Three grippers in a machine work alike: an air cylinder pulls on two levers, one on each side of its rod, and they close. This part links rod and levers.

- It sits on the end of an 8 mm piston rod with an M4 thread, and moves along the rod's axis.
- Each lever ends in a round nose 8 mm across and 12 mm thick. The nose's centre is 8 mm from the axis at mid-stroke and up to 9.6 mm at the ends.
- It runs in a 23 mm bore.
- Pull: up to 220 N, shared by both levers, several hundred times an hour.
- The rod may turn, and that must not matter.
- 450 a year.

Since the rod may turn, the link should be round: a spool with one groove that takes both noses, whatever its angle. That also makes it a simple turned part.

The groove is 8.2 mm wide, which gives the 8 mm noses 0.2 mm of play. The neck is 7 mm, so a nose at its closest still clears it by 0.5 mm. The rims are 22 mm across. That leaves 0.5 mm all round in the bore, and at 9.6 mm out they still back 10.6 of the nose's 12 mm.

The noses slide on the rims at every stroke, so I choose C45 over aluminium. Each rim is 3 mm thick: 110 N at 6 mm from the neck gives about 63 MPa, even if only a 7 mm width carries it. A 4.5 mm hole takes the M4 screw that clamps the spool to the rod.

The part in CadQuery (millimetres):

```python
"""Spool."""

import cadquery as cq

CLEARANCE = 4.5  # clearance hole for an M4 screw
SPOOL_D, SPOOL_NECK, SPOOL_RIM, SPOOL_GROOVE = 22, 7, 3, 8.2

spool = (
    cq.Workplane("XY")
    .circle(SPOOL_D / 2)
    .extrude(SPOOL_RIM)
    .faces(">Z")
    .workplane()
    .circle(SPOOL_NECK / 2)
    .extrude(SPOOL_GROOVE)
    .faces(">Z")
    .workplane()
    .circle(SPOOL_D / 2)
    .extrude(SPOOL_RIM)
    .faces("<Z or >Z")
    .edges()
    .chamfer(0.5)
    .faces(">Z")
    .workplane()
    .hole(CLEARANCE)
)

result = spool
```
